A soft bumper with a switch strip wraps round each end of a mobile robot. This piece holds both on the frame.

- The frame's edge is a steel rim 13 mm high and 8 mm thick. It follows an arc of 548 mm radius for 27.6° each side of the middle, then corners of 123 mm radius for about 50° more.
- The bumper hooks in by two barbed rubber legs, 8 mm over their necks and 10.4 mm over the barbs. It can be replaced without tools.
- A self-adhesive switch strip, 5 x 2.5 mm, lies flat behind the bumper along the whole length. Its lead leaves through the rim, 80 mm to one side of the middle.
- At most 7 mm deep and no higher than the rim.
- Knocks at creeping speed; 1,000 a year.

One constant section along the whole edge calls for an extruded profile, bent to the rim's arcs. It is a C, 13 mm high and 7 mm deep. The 8.2 mm mouth lets the necks through, and the 10.6 mm inside holds the barbs behind lips 1.2 mm thick.

The tight corners limit the depth. The thick back draws the neutral line to about 2 mm from the rim. At 123 mm inner radius the lips, 5 mm further out, thus stretch by 5/125, or 4%, which 6063-T6 should bear, as it breaks at about 8%.

The strip needs a flat bed, so screw heads must not stand up. I make the back 2.5 mm thick, enough to sink M3 countersunk heads. Nine screws follow the curve, five round the end and two in each corner, the last one 4° from the rail's tip so that the tip cannot spring off. The holes are drilled after bending, as bending would shift them. A 5 mm hole passes the strip's lead. Powder coating finishes it.

The model, in FreeCAD:

```python
"""Bumper rail, as it sits at the robot's tail. The origin lies on the floor in the robot's middle; x points to the tail and z up."""

import FreeCAD as App
import Part
from FreeCAD import Vector
from math import asin, cos, degrees, radians, sin

HALF_L, HALF_W, END_R, CORNER_R = 475, 327, 555, 130
SILL_Z = 33
RAIL_D, RAIL_BACK, RAIL_WALL, RAIL_MOUTH, RAIL_TURN = 7, 2.5, 1.2, 8.2, 78  # C-rail that holds the bumper
RAIL_END_SCREWS, RAIL_CORNER_SCREWS = (-24, -12, 0, 12, 24), (50, 74)  # degrees round the end and its corners
FLOOR_Z = 20
RIM_W = 8
RIM_H = SILL_Z - FLOOR_Z
EDGE_LEAD_Y = -80
EDGE_LEAD_Z = 27
LEAD_HOLE = 4.5


def polar(r, angle, centre=(0, 0)):
    return centre[0] + r * cos(radians(angle)), centre[1] + r * sin(radians(angle))


SWING = degrees(asin((HALF_W - CORNER_R) / (END_R - CORNER_R)))
END_CENTRE = (HALF_L - END_R, 0)
CORNER_CENTRE, RAIL_Z = polar(END_R - CORNER_R, SWING, END_CENTRE), FLOOR_Z + RIM_H / 2


def both_sides(bends):
    """Bends of the right side, as (centre, radius, from angle, to angle), and their images on the left."""
    return [*bends, *(((x, -y), r, -b, -a) for (x, y), r, a, b in bends)]


def edge_bends(turn, inset=0):
    """The rail's outer face round the tail, or a line inset from it, as far as an angle in each corner."""
    right, left = both_sides([(CORNER_CENTRE, CORNER_R - inset, SWING, turn)])
    return [left, (END_CENTRE, END_R - inset, -SWING, SWING), right]


def band(outer, inner, height, turn):
    """A solid between two insets from the rail's outer face, centred on its middle height."""
    z = RAIL_Z - height / 2
    lines = []
    for inset in (outer, inner):
        arcs = []
        for centre, r, a, b in edge_bends(turn, inset):
            start, middle, end = (Vector(*polar(r, angle, centre), z) for angle in (a, (a + b) / 2, b))
            arcs.append((start, middle, end))
        lines.append(arcs)
    outside, inside = lines
    edges = [Part.Arc(*points).toShape() for points in outside]
    edges.append(Part.LineSegment(outside[-1][2], inside[-1][2]).toShape())
    edges += [Part.Arc(*points[::-1]).toShape() for points in inside[::-1]]
    edges.append(Part.LineSegment(inside[0][0], outside[0][0]).toShape())
    return Part.Face(Part.Wire(edges)).extrude(Vector(0, 0, height))


def c_rail():
    """The plain rail; its channel and mouth are cut past both ends."""
    rail = band(0, RAIL_D, RIM_H, RAIL_TURN)
    rail = rail.cut(band(RAIL_WALL, RAIL_D - RAIL_BACK, RIM_H - 2 * RAIL_WALL, RAIL_TURN + 1))
    return rail.cut(band(-1, (RAIL_WALL + RAIL_D - RAIL_BACK) / 2, RAIL_MOUTH, RAIL_TURN + 1))


def rail_seats():
    """Placements on the rail's back at its screws, their z pointing out."""
    spots = [(END_CENTRE, END_R, a, a) for a in RAIL_END_SCREWS]
    spots += both_sides([(CORNER_CENTRE, CORNER_R, a, a) for a in RAIL_CORNER_SCREWS])
    seats = []
    up = Vector(0, 0, 1)
    for centre, r, a, _ in spots:
        out = Vector(*polar(1, a), 0)
        turn = App.Rotation(up, out.cross(up), out, "ZXY")
        seats.append(App.Placement(Vector(*polar(r - RAIL_D, a, centre), RAIL_Z), turn))
    return seats


def rail_holes(screw_d, lead_d):
    reach = RIM_W + 1
    shank = Part.makeCylinder(screw_d / 2, 2 * reach, Vector(0, 0, -reach))
    holes = [shank.transformed(seat.toMatrix()) for seat in rail_seats()]
    holes.append(Part.makeCylinder(lead_d / 2, 80, Vector(420, EDGE_LEAD_Y, EDGE_LEAD_Z), Vector(1, 0, 0)))
    return holes


def rail_sinks(sink_d):
    """45 degree countersinks that run on into the open channel."""
    run_on = 0.5
    sink = Part.makeCone(sink_d / 2 - RAIL_BACK, sink_d / 2 + run_on, RAIL_BACK + run_on)
    return [sink.transformed(seat.toMatrix()) for seat in rail_seats()]


SINKS = {3.4: 6.9, 5.5: 11.4, 9: 18.1}  # for ISO 10642 heads

rail = c_rail()
for hole in rail_holes(3.4, LEAD_HOLE + 0.5) + rail_sinks(SINKS[3.4]):
    rail = rail.cut(hole)

result = rail
Part.show(result)
```
